A turning nut raises and lowers the stem of a gate valve. It runs between two thrust bearings in a steel cup, and this part holds the upper bearing down. Heights start at a ledge in the cup.

- Cup: 68 mm bore, from the ledge up to 16 mm, which may be threaded except in its lowest 4 mm. The ledge spans 53 to 68 mm diameter.
- Bearing: a fixed washer, 37 to 52 mm in diameter, with its top at height 2. It pushes up with 24 kN when the valve is forced shut.
- Nut: a 34.9 mm shaft turning at 10 rpm. Its O-ring, 2 mm thick, lies in a groove of 31.7 mm root diameter between heights 7.5 and 10.5, and must keep grease in.
- Bearing play is set at assembly and must then stay.
- The next part above begins at height 17.
- Make 2,000 a year.

Setting the bearing play calls for a part that can be screwed down and then locked. This is a ring with an M68 × 1.5 thread, turned from C45 tube.

It is 13 mm high and ends at height 15, 2 mm below the next part. About 9.6 mm of thread engages. If half of that length is steel in shear, 24 kN gives 24,000 / (π × 67 × 4.8) = 24 MPa.

The ring rests on the bearing and stays 2 mm above the ledge, so it can still be tightened further. Two 6 mm holes take a pin spanner. For locking, an M4 set screw passes through the ring at 29 mm radius and presses on the ledge, which jams the thread.

The 35 mm bore leaves the nut 0.1 mm of play. It also squeezes the O-ring to (35 − 31.7) / 2 = 1.65 mm, enough to hold grease at this slow speed.

The model, in build123d:

```python
"""Retainer. Z = 0 is its underside, which lies at height 2 above the cup's ledge."""

from math import cos, radians, sin
from build123d import *

RETAINER_D = 68
RETAINER_H = 13
RETAINER_PCD = 58
NUT_D = 35
CUT = Mode.SUBTRACT
DOWN = (Align.CENTER, Align.CENTER, Align.MAX)


def polar(r, angle):
    return r * cos(radians(angle)), r * sin(radians(angle))


def bolt_circle(d, n=4, first=45):
    return [polar(d / 2, first + 360 * k / n) for k in range(n)]


def level(z, way=1):
    return Plane((0, 0, z), (1, 0, 0), (0, 0, way))


def spin(profile, plane=Plane.XY, mode=Mode.ADD):
    """Revolves (radius, height) corners about the plane's normal; a third number rounds that corner."""
    with BuildSketch(Plane(plane.location * Plane.XZ.location)) as section:
        Polygon(*[p[:2] for p in profile], align=None)
        for r, z, radius in (p for p in profile if len(p) == 3):
            fillet(section.vertices().sort_by_distance((r, z, 0))[0], radius)
    revolve(section.sketch, Axis(plane.origin, plane.z_dir), mode=mode)


def turned(outside, inside=None):
    """A round piece from its outside and its bore, both listed upward."""
    with BuildPart() as piece:
        spin(outside + (inside or [(0, outside[0][1]), (0, outside[-1][1])])[::-1])
    return piece.part


def holes(plane, places, d, depth):
    with Locations(plane), Locations(*places):
        Cylinder(d / 2, depth, align=DOWN, mode=CUT)


def sleeve(bore, outside, height, edge=0.5):
    """Outside and bore of a ring with broken edges, except the bore's upper one."""
    return ([(outside / 2 - edge, 0), (outside / 2, edge), (outside / 2, height - edge), (outside / 2 - edge, height)],
            [(bore / 2 + edge, 0), (bore / 2, edge), (bore / 2, height)])


RETAINER = sleeve(NUT_D, RETAINER_D, RETAINER_H, 1.2)

with BuildPart() as retainer:
    add(turned(*RETAINER))
    holes(level(RETAINER_H), bolt_circle(RETAINER_PCD - 6, 2, 90), 6, 6)  # for a pin spanner
    holes(level(RETAINER_H), [(RETAINER_PCD / 2, 0)], 4, RETAINER_H)

result = retainer.part
```
